Eight of these carry the drive from the motors to the wheels of a pool robot, 240,000 a year. All eight should be the same part. Distances are outward from the back plate's inner face.

- It turns on a fixed moulded post, 14.0 mm thick at 1 mm and tapering to 13.64 mm at 19 mm. Round its foot is a thrust face of 20 mm diameter at 3.3 mm.
- A cover tube, 14 mm inside and at least 16.4 mm outside, ends at 15.8 mm.
- In the inner places it meshes with 17 teeth at 43 mm and 26 teeth at 52 mm; in the outer places with 26 at 52 mm and 34 at 60 mm. All are module 2, 20°, with faces from 3.5 to 15.5 mm.
- Peak tooth force 147 N, both ways; about 60 rpm.
- Pool water and fine grit, no grease.

The centre distances give 26 teeth for every place. As an idler the gear is pushed at one mesh and pushes back at the other, so its post feels twice the tooth force: 294 N on 14 by 12 mm, or 1.8 MPa. At 60 rpm acetal can slide on that with water alone, so there is no bush.

The post tapers for its mould, and a straight bore would fit it at one end only. The bore therefore tapers alike and keeps about 0.18 mm of room all round over its length, which also lets grit wash through.

The gear runs between the thrust face and the cover's tube, with 0.2 and 0.3 mm of room. Both faces are hollowed to a 2.5 mm web in the middle, with a rim of 2.4 mm under the teeth and a hub wall of 2.5 mm. Walls that even cool together, and the gear stays round.

The part in CadQuery (millimetres):

```python
"""Transfer gear."""

import math
import cadquery as cq

MODULE = 2
TRANSFER_TEETH = 26
BACKLASH = 0.3
GEAR_IN = 3.5
GEAR_OUT = 15.5
POST_D = 14


def polar(r, angle):
    return r * math.cos(math.radians(angle)), r * math.sin(math.radians(angle))


def lathed(*points):
    """A profile of (radius, height) turned about the Z axis."""
    return cq.Workplane("XZ").polyline(points).close().revolve(360, (0, 0, 0), (0, 1, 0))


def gear_outline(teeth, z, less=0.0):
    """Involute teeth of 20 degrees at the height z; less thins them all round, for draft."""
    pitch_r = MODULE * teeth / 2
    base_r, tip_r, root_r = pitch_r * math.cos(math.radians(20)), pitch_r + MODULE - less, pitch_r - 1.25 * MODULE - less

    def unroll(r):
        return math.sqrt(max(r * r / base_r ** 2 - 1, 0)) - math.acos(min(base_r / r, 1))

    def half(r):
        return math.degrees((math.pi * MODULE / 4 - BACKLASH / 4 - 1.07 * less) / pitch_r + unroll(pitch_r) - unroll(r))

    radii = [root_r + (tip_r - root_r) * k / 6 for k in range(7)]
    step = 360 / teeth
    outline = cq.Workplane("XY", origin=(0, 0, z)).moveTo(*polar(root_r, -half(root_r)))
    for k in range(teeth):
        a = step * k
        outline = (
            outline
            .spline([polar(r, a - half(r)) for r in radii[1:]], includeCurrent=True)
            .lineTo(*polar(tip_r, a + half(tip_r)))
            .spline([polar(r, a + half(r)) for r in radii[-2::-1]], includeCurrent=True)
            .lineTo(*polar(root_r, a + step - half(root_r)))
        )
    return outline.close().val()


def toothed(teeth, z0, z1):
    return cq.Workplane(obj=cq.Solid.makeLoft([gear_outline(teeth, z0), gear_outline(teeth, z1, 0.12)], True))


rim, hub, web = MODULE * (TRANSFER_TEETH / 2 - 1.25) - 2.4, POST_D / 2 + 2.6, (GEAR_IN + GEAR_OUT) / 2

gear = toothed(TRANSFER_TEETH, GEAR_IN, GEAR_OUT)
for face, floor in ((GEAR_IN, web - 1.25), (GEAR_OUT, web + 1.25)):
    gear = gear.cut(lathed((hub, face), (rim, face), (rim - 0.2, floor), (hub + 0.2, floor)))
gear = gear.cut(
    lathed(
        (0, GEAR_IN),
        (POST_D / 2 + 0.6, GEAR_IN),
        (POST_D / 2 + 0.15, GEAR_IN + 0.5),
        (POST_D / 2 + 0.04, GEAR_OUT),
        (0, GEAR_OUT),
    )
)

result = gear
```
